Each coil side in a servo motor's stator needs insulation from the steel core.

- The tooth is 5.6 mm wide. Its slot runs from radius 24.9 mm, behind the tooth's tip, to 33 mm at the yoke, with 0.4 mm inner corners. Teeth stand 30° apart, and each coil may use its half of the slot.
- The core is 38.5 mm long.
- The core is opened out for winding, so the slot is accessible then; afterwards it closes, and the neighbouring coil comes within about 0.5 mm.
- Wire: 0.83 mm over its enamel, laid under tension, 230 V class.
- At least 2 mm of surface path from wire to core at the ends.
- Winding temperature about 120 °C; the whole is varnished later.
- Two to a tooth, 24 to a motor: 720,000 a year.

Every tenth of a millimetre here displaces copper, so the liner is an aramid-faced polyester film, 0.2 mm thick in all, cut flat and folded hot. Plain polyester film is rated for about 130 °C, which leaves too little for the hotter spots of a winding at 120 °C.

It lies behind the tooth's tip, along the flank and under the yoke, and ends in two flaps. They stand open while the coil is wound. Then they fold over the wire and also part it from the neighbouring coil. The long flap covers 7.6 mm and the short one 3 mm; they overlap by about 2.2 mm, so no straight gap is left. The long flap lies outside and holds the short one down.

The liner is 43.7 mm long on a 38.5 mm core. It stands 2.6 mm out at each end, which gives the surface path asked for with some room for misplacing it. The folds follow the slot's corners, so the film lies flat on the steel.

CAD program (build123d, mm):

```python
"""Slot liner. It wraps one side of a coil: its flaps stand open for winding and are then folded over the wire."""

from math import cos, radians, sin, tan
from build123d import *

TEETH = 12
TOOTH_PITCH = 360 / TEETH
SHEET_T, SHEETS = 0.35, 110
CORE_L = SHEET_T * SHEETS
TOOTH_W = 5.6
TIP_AT = 24.9
YOKE_AT = 33
SLOT_R = 0.4
LINER_T, LINER_PROUD, LINER_FLAPS, FLAP_GAP = 0.2, 2.6, (7.6, 3), 0.02  # 2.6 of creepage from wire to core at the ends, and 3 round the short flap


def slope(degrees):
    return tan(radians(degrees))


def polar(r, degrees):
    return r * cos(radians(degrees)), r * sin(radians(degrees))


def turn(point, degrees):
    c, s = polar(1, degrees)
    return point[0] * c - point[1] * s, point[0] * s + point[1] * c


def profile(points, plane=Plane.XZ):
    """A closed sketch through (u, v) or (u, v, corner radius); on XZ it is the half section of a turned shape."""
    with BuildSketch(plane) as sketch:
        with BuildLine():
            Polyline([p[:2] for p in points], close=True)
        make_face()
        for u, v, r in (p for p in points if len(p) == 3):
            fillet(sketch.vertices().sort_by_distance((u, v, 0))[0], r)
    return sketch.sketch


def liner_path(inset=0):
    """Beside the tooth on +x: long flap, tooth tip, flank, yoke, short flap. The flaps lie along the slot's middle, the long one outside."""
    half, r = TOOTH_PITCH / 2, SLOT_R - inset
    tip, yoke, flank = TIP_AT + inset, YOKE_AT - inset, TOOTH_W / 2 + inset
    long, short = FLAP_GAP + inset, 2 * FLAP_GAP + LINER_T + inset
    ends = TIP_AT / cos(radians(half)) + LINER_FLAPS[0], YOKE_AT / cos(radians(half)) - LINER_FLAPS[1]
    corners = [(tip, tip * slope(half) - long / cos(radians(half))), (tip, flank), (yoke, flank), (yoke, yoke * slope(half) - short / cos(radians(half)))]
    return [turn((ends[0], -long), half), *((*p, r) for p in corners), turn((ends[1], -short), half)]


with BuildPart() as liner:
    extrude(profile(liner_path() + liner_path(LINER_T)[::-1], Plane.XY), CORE_L + 2 * LINER_PROUD, dir=(0, 0, 1))

result = liner.part
```
